- Two of these carry a 6 kg wire feeder on a robot's elbow, side by side. One part must serve both places, so 1,200 are needed a year.
- Height: the feeder's wire line is 71 mm above its feet and must lie 103 mm above the mounting plate.
- Lengths run forward from the rear fixing screw. Each rail has two M6 screws, at 0 and 28 mm, which come up through the plate into the feeder's feet.
- The feeder's underside runs from −12 to 202 mm, the plate from −56 to 180 mm.
- At one of the places, M8 screw heads stand on the plate at 121 and 166 mm, 2 mm to the left of the rail's middle. They are 13 mm across and 8 mm high.
- The elbow tilts and swings: allow 180 N in any direction. Every gram there loads the arm.

The height is settled by the wire line: 103 − 71 = 32 mm. A solid bar of that height is stiff enough for 180 N, so weight decides the material. In phenolic laminate a rail weighs about 0.19 kg, roughly half of what aluminium would. It is milled from plate.

The bar is 26 mm wide and runs from −16 to 150 mm. It supports the feeder from its rear edge to well past its middle, and stops short of the screw head at 166 mm. The other head, at 121 mm, lies under the rail. A pocket 16 mm across and 9 mm deep clears it by 1.5 mm all round and 1 mm above. Both rails get the pocket, so there is only one part to stock.

Two plain 6.6 mm holes pass the M6 screws, which clamp plate, rail and feeder together.

The part in build123d (millimetres):

```python
"""Feeder rail. x runs forward, with the rear fixing screw at x = -116; y runs to the left, and the rail stands on the plate at z = 0."""

import math
from typing import NamedTuple
from build123d import *

PZ = (0, 0, 1)
NZ = (0, 0, -1)
ORIGIN = (0, 0, 0)
PITCH = {3: 0.5, 4: 0.7, 5: 0.8, 6: 1, 8: 1.25, 10: 1.5, 12: 1.75, 16: 2, 20: 2.5}
CLEAR = {3: 3.4, 4: 4.5, 5: 5.5, 6: 6.6, 8: 9, 10: 11, 12: 13.5, 16: 18}
COUNTERBORE = {3: 6, 4: 8, 5: 10, 6: 11, 8: 14, 10: 17.5, 16: 26}
DRILL_POINT = 140
LEAD_IN = 0.5


def spot(way, level, u, v):
    """A point on the plane square to way: (u, v) are (y, z), (x, z) or (x, y)."""
    return (level, u, v) if way[0] else (u, level, v) if way[1] else (u, v, level)


def spots(way, level, pattern):
    return [spot(way, level, u, v) for u, v in pattern]


def grid(us, vs):
    return [(u, v) for u in us for v in vs]


def oblong(u0, u1, v0, v1, r):
    return [(u0, v0, r), (u1, v0, r), (u1, v1, r), (u0, v1, r)]


def outline(way, level, corners, inset=0):
    """A closed wire through corners (u, v, radius), listed anticlockwise, moved inward by inset."""
    points, arcs = [Vector(u, v) for u, v, _ in corners], []
    for k, (p, (_, _, r)) in enumerate(zip(points, corners)):
        a, b = (p - points[k - 1]).normalized(), (points[(k + 1) % len(points)] - p).normalized()
        turn = math.atan2(a.cross(b).Z, a.dot(b))
        p += Vector(-a.Y - b.Y, a.X + b.X) * (inset / (1 + a.dot(b)))
        r = r and max(r - inset * math.copysign(1, turn), 0.5)
        leg = r * math.tan(abs(turn) / 2)
        arcs.append([Vector(spot(way, level, q.X, q.Y)) for q in (p - a * leg, p + (b - a).normalized() * (r / math.cos(turn / 2) - r), p + b * leg)])
    edges = []
    for arc, following in zip(arcs, arcs[1:] + arcs[:1]):
        if (arc[2] - arc[0]).length > 1e-5:
            edges.append(Edge.make_three_point_arc(*arc))
        if (following[0] - arc[2]).length > 1e-5:
            edges.append(Edge.make_line(arc[2], following[0]))
    return Wire(edges)


def half_section(profile):
    """The face to revolve about z, through points (diameter, z)."""
    points = [(d / 2, 0, z) for k, (d, z) in enumerate(profile) if (d, z) != profile[k - 1]]
    return Face(Wire.make_polygon(points))


def spun(profile, at=ORIGIN, way=PZ):
    return Plane(at, z_dir=way).location * Solid.revolve(half_section(profile), 360, Axis.Z)


class Holes(NamedTuple):
    """Drilled, reamed or tapped holes; sink is a counterbore (d, depth), or with depth 0 a 90 degree countersink."""
    name: str
    way: tuple
    points: list
    d: float
    depth: float
    kind: str = "drill"
    sink: tuple = ()
    over: float = 0  # metal that may stand above the mouth
    fine: float = 0  # the pitch of a fine thread
    point: float = DRILL_POINT
    past: float = 1  # how far the drill goes past a reamer

    @property
    def pitch(self):
        return self.fine or PITCH[self.d]

    @property
    def drill(self):
        """Diameter and full depth of the drilled hole."""
        if self.kind == "tap":
            return self.d - self.pitch, self.depth + 2 * self.pitch
        return (self.d - 0.2, self.depth + self.past) if self.kind == "ream" else (self.d, self.depth)

    def cutters(self):
        d, depth = self.drill
        mouth = [(self.d, self.over)]
        if self.sink:
            wide, deep = self.sink
            mouth = [(wide, self.over), (wide, -deep), (self.d, -(deep or (wide - self.d) / 2))]
        tip = depth + d / 2 / math.tan(math.radians(self.point / 2))
        return [spun([(0, self.over), *mouth, (self.d, -self.depth), (d, -self.depth), (d, -depth), (0, -tip)], p, self.way) for p in self.points]


class Seat(NamedTuple):
    """A round recess or bore with a flat floor, or with depth 0 a faced boss; a fit is finish-bored and has a lead-in."""
    name: str
    way: tuple
    at: tuple
    d: float
    depth: float
    over: float = 0
    hollow: float = 0  # the diameter that is open already
    fit: bool = False

    def cutters(self):
        mouth = [(self.d + 2 * LEAD_IN, 0), (self.d, -LEAD_IN)] if self.fit else [(self.d, self.over)]
        return [spun([(0, self.over), *mouth, (self.d, -self.depth), (0, -self.depth)], self.at, self.way)]


def clearance(name, way, level, pattern, size, through, sunk=0, **more):
    return Holes(name, way, spots(way, level, pattern), CLEAR[size], through + 0.5, **({"sink": (COUNTERBORE[size], sunk)} if sunk else {}), **more)


def machine(*features, at=Location()):
    """Cuts the features from the part that is being built."""
    for batch in ([f for f in features if not isinstance(f, Holes)], [f for f in features if isinstance(f, Holes)]):
        if batch:
            add([at * cutter for feature in batch for cutter in feature.cutters()], mode=Mode.SUBTRACT, clean=False)


def plate(corners, thickness, *features):
    with BuildPart() as part:
        extrude(Face(outline(PZ, 0, corners)), thickness, dir=PZ)
        machine(*features)
    return part.part


ELBOW_TOP = 81
FEEDER_PLATE_SCREWS = grid((5, 50), (-62, 0))
FEEDER_PLATE_T = 8
FEEDER_PLATE_Z = ELBOW_TOP + 3
FEEDER_Z = (124, 298)
FEEDER_SCREWS = (-116, -88)
RAIL, RAIL_HEIGHT = oblong(-132, 34, -13, 13, 4), FEEDER_Z[0] - FEEDER_PLATE_Z - FEEDER_PLATE_T
RAIL_CUTS = [clearance("screws", PZ, RAIL_HEIGHT, grid(FEEDER_SCREWS, (0,)), 6, RAIL_HEIGHT), Seat("room for a screw head", NZ, (FEEDER_PLATE_SCREWS[0][0], 2, 0), 16, 9)]

result = plate(RAIL, RAIL_HEIGHT, *RAIL_CUTS)
```
